Design the driven gear of a valve actuator. It turns the valve shaft 70° clockwise, seen from above, from closed to open. Angles are for the closed valve, from +x about the shaft.
- Pinion: 24 teeth, module 0.8, 10 mm wide, axis at (−48, 0); ratio 4:1.
- Shaft end: a 15.94 mm square with 3.5 corners, turned 23.5°, 7.5 mm high on a 24 mm shoulder; a 22 mm washer clamps from above.
- Open stop: a fixed 8 mm pin at radius 31, 97°.
- Closed stop: the tip of an M6 screw on the −25° line at radius 22, square to that line; it blocks anticlockwise motion.
- The housing wall is at radius 27.5 on the side away from the pinion.
- Torque: up to 10 N·m, also against the stops.

A 70° swing needs only part of a wheel. At 4:1 the gear has 96 teeth to the full circle, pitch radius 38.4 mm, and I keep 81° of it: the swing and 5.6° at each end.

The blank is milled from heat-treated 42CrMo4 and then hobbed. It is 8 mm thick, inside the pinion's width. The tooth force is 10,000 / 38.4 = 260 N, which gives about 90 MPa at the root.

The 16 mm square hole sits in a hub of radius 16, leaving 6 mm of steel at the corners. The part is 0.5 mm thicker than the square is high, so the washer clamps it onto the shoulder.

Both stops act on the gear itself. One radial edge meets the pin after exactly 70°. Opposite, a 9 mm wide tail has a radial face on the −25° line, so the screw tip meets it squarely; 455 N there bends the tail with about 25 MPa. The tail's corner reaches 26.6 mm and clears the wall.

The part in CadQuery (millimetres):

```python
"""Sector gear."""

from math import acos, atan2, cos, degrees, hypot, pi, radians, sin, tan
import cadquery as cq

PIVOT, SWING = (-110, 154), 70
ACTUATOR_TURN = 12
TAIL = (25, 9)
TAIL_ANGLE = -25
SQUARE, SQUARE_CORNER = 16, 3.5  # drives the shaft from the sector
MODULE = 0.8
SECTOR_TEETH = 96
BACKLASH = 0.04
SECTOR_T = 8
SECTOR_SPARE = 5.6
SECTOR_HUB_R = 16
ARM_ANGLE = degrees(atan2(-PIVOT[1], -PIVOT[0]))
SECTOR_EDGES = 180 - SECTOR_SPARE, 180 + SWING + SECTOR_SPARE


def polar(r, angle):
    return r * cos(radians(angle)), r * sin(radians(angle))


def turned(body, angle):
    return body.rotate((0, 0, 0), (0, 0, 1), angle)


def square(play=0):
    return (
        cq.Workplane("XY")
        .box(SQUARE - play, SQUARE - play, SECTOR_T, centered=(True, True, False))
        .edges("|Z")
        .fillet(SQUARE_CORNER)
    )


def tooth_gaps(teeth, which):
    """Gaps between involute teeth of 20 degrees; tooth 0 points along +X."""
    pitch = MODULE * teeth / 2
    base, root = pitch * cos(radians(20)), pitch - 1.25 * MODULE
    roll = lambda r: tan(acos(min(1, base / r))) - acos(min(1, base / r))
    half = lambda r: degrees(pi / 2 / teeth + BACKLASH / 2 / pitch + roll(r) - roll(pitch))
    radii = [root + 0.5 * MODULE * k for k in range(6)]
    left, right = ([polar(r, side * half(r)) for r in radii] for side in (1, -1))
    gap = (
        cq.Workplane("XY")
        .moveTo(*right[0])
        .spline(right[1:], includeCurrent=True)
        .lineTo(*left[-1])
        .spline(left[-2::-1], includeCurrent=True)
        .close()
        .extrude(SECTOR_T)
    )
    return [turned(gap, (k + 0.5) * 360 / teeth) for k in which]


def sector_blank():
    tip = MODULE * (SECTOR_TEETH / 2 + 1)
    start, end = SECTOR_EDGES
    blank = (
        cq.Workplane("XY")
        .lineTo(*polar(tip, start))
        .threePointArc(polar(tip, (start + end) / 2), polar(tip, end))
        .close()
        .extrude(SECTOR_T)
    )
    blank = blank.union(cq.Workplane("XY").circle(SECTOR_HUB_R).extrude(SECTOR_T))
    blank = (
        blank.edges("|Z")
        .filter(lambda e: e.Center().x < 0 and hypot(e.Center().x, e.Center().y) < tip - 1)
        .fillet(9)
    )
    tail = cq.Workplane("XY").box(*TAIL, SECTOR_T, centered=False).translate((0, -TAIL[1], 0))
    blank = blank.union(turned(tail, TAIL_ANGLE))
    blank = (
        blank.edges("|Z")
        .filter(
            lambda e: e.Center().x > 5
            and e.Center().y < -1
            and hypot(e.Center().x, e.Center().y) < SECTOR_HUB_R + 1
        )
        .fillet(3.5)
    )
    return blank.cut(turned(square(), ARM_ANGLE - ACTUATOR_TURN))


first, last = (int(edge * SECTOR_TEETH / 360) for edge in SECTOR_EDGES)
sector = sector_blank()
for gap in tooth_gaps(SECTOR_TEETH, range(first, last + 1)):
    sector = sector.cut(gap)

result = sector
```
